Behind a machine's rear platen, a ring gear and four geared nuts turn to set the mould height. Plates 20 mm thick keep them from drifting off the platen, and this part holds those plates at the right distance.

The ring gear and the nuts' teeth are 40 mm wide and must turn freely, with end play between 0.2 and 0.6 mm. Each plate is drawn to the platen by M12 screws of class 12.9, tightened to about 70 kN. The nearest screws stand 135 mm from a nut's axis, and the nut's teeth reach out to 114 mm. There is grease about. Ten sit in each machine, so the yearly need is 600.

End play is what this piece really controls, so its length is the one size that matters: 40.4 mm over gears of 40 mm leaves 0.4 mm, in the middle of the allowed range.

It is a sleeve round the M12 screw. The bore is 13.5 mm, the normal clearance hole. The outside is 30 mm, which stands 135 − 15 − 114 = 6 mm clear of the turning nut. Inside the chamfers each end keeps 427 mm², which takes the 70 kN of screw tension at 164 MPa, so S355 isn't crushed and the length stays true.

Turning from bar gives square ends and a repeatable length, which suits 600 a year. The edges have 1 mm chamfers, and the surface is blackened.

The part in CadQuery (millimetres):

```python
"""Spacer."""

import cadquery as cq

CLEAR = {3: 3.4, 4: 4.5, 5: 5.5, 6: 6.6, 8: 9, 10: 11, 12: 13.5, 16: 17.5, 20: 22}  # ISO 273
SPACER_D = 30
SPACER_L = 40.4
EDGE = 1

spacer = (
    cq.Workplane("XY")
    .circle(SPACER_D / 2)
    .circle(CLEAR[12] / 2)
    .extrude(SPACER_L)
    .faces("<Z or >Z")
    .edges()
    .chamfer(EDGE)
)

result = spacer
```
